The shell joins a spindle's rear cover to the cord's plug, in coolant spray, with 3 bar of air inside. From its seat in the cover (the datum) it has 1.5 mm of relief and then 3 mm of M15x0.5 inside thread to screw into; on the cover's face, at 4.5 mm, lies a 15 x 1.5 O-ring, which the plug's M16.5x0.5 coupling nut must reach. Inside it holds a plastic insert: a 9.4 mm keyed end with a flat 1 mm deep, a 9.5 mm stub with a 9.5 x 1 O-ring, a 12.3 mm head from 3 to 5 mm, and an M13x0.5 ring behind it to 8 mm. The insert's pins reach 11.5 mm, and the plug has a key for a 3 mm wide keyway, opposite the insert's flat.

Three fine threads and a stepped bore in a part this small call for free-cutting brass, turned from bar and nickel plated against the coolant.

The bore widens rearward, so the insert and its ring go in from the plug's side. A 9.6 mm hole with a flat stops the insert from turning. The 11 mm gland leaves 0.75 mm for the 1 mm cord, a squeeze of 25 percent, and the head rests on the step at 3 mm. Air at 3 bar pushes on 95 mm², so the M13 ring holds back 29 N, plus the pull when the cord is unplugged.

Outside, a 15.8 mm collar keeps the O-ring at the foot. It is small enough for the coupling nut's thread to pass over it and reach the seal.

At 13 mm long, the shell stands 1.5 mm beyond the pins and guards them. The keyway is milled 0.5 mm into the 13.5 mm mouth and leaves 0.7 mm of wall.

CAD program (FreeCAD, mm):

```python
"""Connector shell."""

import math
import FreeCAD as App
import Part
from FreeCAD import Vector

BODY_D = 30
SEAL_W = 1.5
EDGE = 0.2
M15 = 15
SHELL_DEPTH = 4.5
PLUG_D, SHELL_L, SHELL_PILOT_D, SHELL_PILOT_Z = 16.5, 13, 15.9, 9.8
SHELL_COLLAR_Z = SHELL_DEPTH + 1.2
SHELL_COLLAR_D, PLUG_THREAD_Z = 15.8, 6.8  # the coupling nut's thread passes over the collar
SHELL_GROOVE = (15.4, PLUG_THREAD_Z - 0.5, 0.5)
RING_D = 13
INSERT_SEAT, SHELL_MOUTH, RING_THREAD_Z, SHELL_MOUTH_Z = 12.5, 13.5, 4.2, 8
GLAND_D = 11
SHELL_LEDGE = 1.5
GLAND_END = SHELL_LEDGE + SEAL_W
SHELL_HOLE, KEY_D, KEY_FLAT, KEY_CORNER = 7.5, 9.4, 1, 1.5  # a flat keys the insert
KEYWAY_W, KEYWAY_R, KEYWAY_L, KEYWAY_CORNER = 3, 7.25, 4.5, 0.75  # keys the plug
SHELL = ([(M15, 0, 0.35), (M15, SHELL_COLLAR_Z), (SHELL_COLLAR_D, SHELL_COLLAR_Z), (SHELL_COLLAR_D, PLUG_THREAD_Z),
          (PLUG_D, PLUG_THREAD_Z), (PLUG_D, SHELL_PILOT_Z - 0.3), (SHELL_PILOT_D, SHELL_PILOT_Z), (SHELL_PILOT_D, SHELL_L, 0.3)],
         [(SHELL_HOLE, 0), (SHELL_HOLE, SHELL_LEDGE), (GLAND_D, SHELL_LEDGE), (GLAND_D, GLAND_END, EDGE),
          (INSERT_SEAT, GLAND_END), (INSERT_SEAT, RING_THREAD_Z), (RING_D, RING_THREAD_Z), (RING_D, SHELL_MOUTH_Z - 0.3),
          (SHELL_MOUTH, SHELL_MOUTH_Z), (SHELL_MOUTH, SHELL_L, 0.3)])
INSERT_PLAY = 0.2


def chamfered(section):
    """The outline of a section, with two points in place of each chamfered corner."""
    outside, inside = section
    loop, points = outside + inside[::-1], []
    for k, (d, z, *size) in enumerate(loop):
        legs = [(p[0] - d, p[1] - z) for p in (loop[k - 1], loop[(k + 1) % len(loop)])]
        points += [(d + c * u / math.hypot(u / 2, w), z + c * w / math.hypot(u / 2, w)) for c in size for u, w in legs] or [(d, z)]
    return points


def half_section(section):
    points = [Vector(d / 2, 0, z) for d, z in chamfered(section)]
    return Part.Face(Part.makePolygon(points + points[:1]))


def groove(d, z, width):
    base = Vector(0, 0, z)
    return Part.makeCylinder(BODY_D, width, base).cut(Part.makeCylinder(d / 2, width, base))


def keyed(d, length):
    """A round with a flat toward -x."""
    flat = KEY_FLAT - d / 2
    body = Part.makeCylinder(d / 2, length).cut(Part.makeBox(d, 2 * d, length + 2, Vector(flat - d, -d, -1)))
    corners = [e for e in body.Edges
               if abs(e.CenterOfMass.x - flat) < 1e-3 and abs(e.CenterOfMass.z - length / 2) < 1e-3]
    return body.makeFillet(KEY_CORNER, corners)


shell = half_section(SHELL).revolve(Vector(0, 0, 0), Vector(0, 0, 1), 360)
shell = shell.cut(groove(*SHELL_GROOVE))
shell = shell.cut(keyed(KEY_D + INSERT_PLAY, SHELL_LEDGE))

keyway = Part.makeBox(KEYWAY_R, KEYWAY_W, KEYWAY_L, Vector(0, -KEYWAY_W / 2, SHELL_L - KEYWAY_L))
upright = [e for e in keyway.Edges if abs(e.CenterOfMass.z - (SHELL_L - KEYWAY_L / 2)) < 1e-3]
shell = shell.cut(keyway.makeFillet(KEYWAY_CORNER, upright))

result = shell.removeSplitter()
Part.show(result)
```
